Room air for an electrical cabinet passes through this part, which holds back the dust. The user changes it by hand from the front.

- Pocket, about its centre: 120.6 mm wide and high, but only 118 mm high beyond 40 mm to either side.
- Behind, a flat collar surrounds an opening 113 mm square with large corner radii. No air may bypass it.
- Across that opening, a grid of ribs at 7.2 mm pitch, level with the collar, backs the part.
- In front, the closed cover's louvres end 6.5 mm from the collar. Four narrow ribs reach 1.3 mm further back.
- Air flow: 50 m³/h at least, about 60 expected; filter class G4.
- It must stand by itself while the cover is open, and tolerate splashes and -20 to +50 °C.
- First fit needs 60,000 a year; spares are extra.

Class G4 at this flow calls for an open, springy medium, so the mat is polyester nonwoven felt of that grade. The supplier's certificate has to confirm the class.

A plain 119 mm square covers the 113 mm opening with 3 mm to spare on every side when centred. It has 1.6 mm of play across the pocket's width. At the corners it is 1 mm taller than the room, so it wedges lightly and stands while the cover is open. Being square, it can go in any of four ways round.

At 8 mm thick it is squeezed to 6.5 mm, or 19%, when the cover shuts. That presses it on the collar without a frame or a separate seal.

It is cut from the roll on a steel-rule die. The corners have a 1 mm radius, and there are no holes or notches, so spares come off the same die.

CAD program (build123d, mm):

```python
"""Filter mat."""

from build123d import *

MAT = 119
MAT_T = 8

with BuildPart() as mat:
    with BuildSketch():
        RectangleRounded(MAT, MAT, 1)
    extrude(amount=MAT_T)

result = mat.part
```
